- Holds the fixed ring burr of a pepper mill and leads 5 mm corns into it. 60,000 a year; food contact.
- Heights are from the acrylic body's seat face, up positive.
- Body: hole 30.4 across up to the chamber floor at +6; recess 42.6 across below 0; two slots 3.1 wide, 3.6 long radially, 2.3 deep, at 90° and 270° on a 37.4 circle.
- Ceramic ring: 24.5 across, from −11 to +1.2; notches 3.1 wide, 0.65 deep, at 90° and 270°.
- Bracket: sleeves 4.5 across, −2.2 to 0, at 0° and 180° on that circle; legs 26.9 apart at −2.2, closing 1° a side below; two ledges under the ring and the cup's rim, tops at −11.3.
- Square shaft on the axis, 6.6 over its corners; must stay upright when its upper end is free.
- Spring: 8.4 across, top end at +6.3, 6 N.
- From the ring: 0.8 N m, 3 in a jam; 100 N upwards.

This is one injection moulding in acetal, which is tough enough to grip ceramic without cracking.

The ring goes in from below, up to a shoulder at +1.2. Six crush ribs, each 0.1 mm proud of the ring's radius, centre and grip it in the drafted bore. Two 3 mm keys fill its notches; a jam puts about 125 N on each, or 18 MPa on the flank.

A flange 42 across and 2.2 thick passes the 100 N to the body. Two 3 mm pegs pass on the torque, at 80 N each in a jam, or 11 MPa in shear. Open slots 4.6 wide let the bracket's sleeves through.

Corns slide down a hopper that narrows from 27.6 to 22.8 mm. Only a bridge about 2.4 wide crosses it. Its 10 mm hub seats the spring in a pocket and steadies the shaft in a 7 mm hole. Between hub and hopper rim 8.8 mm is free, enough for 5 mm corns. A 0.6 mm flat on the flange keeps the gate's stub off the body.

CAD program (FreeCAD, mm):

```python
"""Holder. Z runs up from the mill's foot; the body's seat face, the brief's zero, is at SEAT_Z = 22."""

import math

import FreeCAD as App
import Part
from FreeCAD import Vector

DRAFT, BORE_DRAFT = 1, 0.5
PLAY = 0.3  # in moulded fits
FIT = 0.1  # in the fits that centre and drive the burrs
FLOOR_Z = 28
SEAT_D = 30.4
SEAT_Z = 22
SCREW_SPAN = 37.4
PEG_D = 3
PEG_H = 2
SLEEVE_D = 4.5  # round the screws
RING_Z = 11
RING_D = 24.5
RING_H = 12.2
NOTCH_W = 3
NOTCH_DEPTH = 0.6
HOLDER_D, FLANGE_D, FLANGE_T = 26.8, 42, 2.2
GATE_FLAT = 0.6  # depth of the flat on the flange's rim
FEED_D, HOPPER_D, BRIDGE_Z, BRIDGE_W, BRIDGE_T = 22.8, 27.6, 27.5, 2.6, 2.2
HUB_D, HUB_T, GUIDE_D = 10, 1.4, 7
GRIP_RIBS, GRIP_RIB_R, GRIP_RIB_H, CRUSH = 6, 0.6, 9, 0.1  # centre the outer burr
FLANGE_Z, SPRING_SEAT_Z = SEAT_Z - FLANGE_T, BRIDGE_Z + BRIDGE_T - HUB_T
SPRING_D = 8.4

ORIGIN, X_AXIS, Z_AXIS = Vector(0, 0, 0), Vector(1, 0, 0), Vector(0, 0, 1)


def lean(height, angle=DRAFT):
    """How far a drafted wall leans over its height."""
    return height * math.tan(math.radians(angle))


def drafted_block(length, width, height, angle=DRAFT):
    """Block centred on the origin that narrows upwards from z = 0."""
    x, y, inset = length / 2, width / 2, lean(height, angle)
    block = Part.makeWedge(-x, 0, -y, inset - y, inset - x, x, height, y, y - inset, x - inset)
    return block.rotated(ORIGIN, X_AXIS, 90)  # a wedge narrows along y


def drafted_pin(radius, height, base):
    """Round pin that narrows upwards from its base."""
    return Part.makeCone(radius, radius - lean(height), height, base)


outer, pocket, feed, spigot = HOLDER_D / 2, (RING_D + FIT) / 2, FEED_D / 2, (SEAT_D - PLAY) / 2
rim_z, shoulder_z = RING_Z + PLAY, RING_Z + RING_H  # the burr stands out of the rim, over the bracket's ledges

# Slim bridge over the hopper; just above it the shaft's corners stir the corns
shoulder = Vector(0, 0, shoulder_z)
holder = drafted_block(SEAT_D - 1, BRIDGE_W, BRIDGE_Z + BRIDGE_T - shoulder_z).translated(shoulder)
holder = holder.cut(drafted_pin(feed, BRIDGE_Z - shoulder_z, shoulder))

# Hub: seats the spring, and keeps the shaft upright while the top is off
hub = Vector(0, 0, BRIDGE_Z)
holder = holder.fuse(drafted_pin(HUB_D / 2, BRIDGE_T, hub))
holder = holder.cut(Part.makeCylinder(GUIDE_D / 2, BRIDGE_T, hub))
holder = holder.cut(Part.makeCylinder((SPRING_D + PLAY) / 2, SPRING_SEAT_Z - BRIDGE_Z, hub))

# Cup, flange, and the hopper that leads the corns into the burrs
points = [
    (pocket + lean(RING_H, BORE_DRAFT), rim_z),
    (outer - lean(FLANGE_Z - rim_z), rim_z),
    (outer, FLANGE_Z),
    (FLANGE_D / 2, FLANGE_Z),
    (FLANGE_D / 2, SEAT_Z),
    (spigot, SEAT_Z),
    (spigot - lean(FLOOR_Z - SEAT_Z), FLOOR_Z),
    (HOPPER_D / 2, FLOOR_Z),
    (feed, shoulder_z),
    (pocket, shoulder_z),
]
section = Part.Face(Part.makePolygon([Vector(x, 0, z) for x, z in points + points[:1]]))
cup = section.revolve(ORIGIN, Z_AXIS, 360)
corners = [Vector(outer, 0, FLANGE_Z), Vector(spigot, 0, SEAT_Z), Vector(FLANGE_D / 2, 0, SEAT_Z)]
rounded = [
    edge
    for edge in cup.Edges
    if len(edge.Vertexes) == 1 and any(edge.Vertexes[0].Point.isEqual(corner, 1e-5) for corner in corners)
]
holder = holder.fuse(cup.makeFillet(0.4, rounded))

# Flat that keeps the gate's stub clear of the body
holder = holder.cut(
    Part.makeBox(FLANGE_D, FLANGE_T, FLOOR_Z, Vector(-FLANGE_D / 2, FLANGE_D / 2 - GATE_FLAT, 0))
)

# Keys for the outer burr's notches, and crush ribs that centre it
key = drafted_block(NOTCH_W, 2 * NOTCH_DEPTH, shoulder_z - rim_z, BORE_DRAFT).rotated(ORIGIN, X_AXIS, 180)
keys = [key.translated(Vector(0, y, shoulder_z)) for y in (RING_D / 2, -RING_D / 2)]
rib_z = shoulder_z - GRIP_RIB_H
rib = Part.makeCylinder(GRIP_RIB_R, GRIP_RIB_H, Vector(RING_D / 2 - CRUSH + GRIP_RIB_R, 0, rib_z))
rib = rib.common(Part.makeCylinder(pocket + PLAY, GRIP_RIB_H, Vector(0, 0, rib_z)))
ribs = [rib.rotated(ORIGIN, Z_AXIS, i * 360 / GRIP_RIBS) for i in range(GRIP_RIBS)]
holder = holder.multiFuse(keys + ribs)

# Pegs that pass the grinding torque to the body
holder = holder.multiFuse(
    [drafted_pin(PEG_D / 2, PEG_H, Vector(0, y, SEAT_Z)) for y in (SCREW_SPAN / 2, -SCREW_SPAN / 2)]
)

# Slots for the bracket's sleeves
slot_x, slot_w = SCREW_SPAN / 2 - PLAY, SLEEVE_D + FIT
slot = Part.makeCylinder(slot_w / 2, FLANGE_T, Vector(slot_x, 0, FLANGE_Z)).fuse(
    Part.makeBox(SLEEVE_D, slot_w, FLANGE_T, Vector(slot_x, -slot_w / 2, FLANGE_Z))
)
holder = holder.cut(slot).cut(slot.rotated(ORIGIN, Z_AXIS, 180))

result = holder.removeSplitter()
Part.show(result)
```
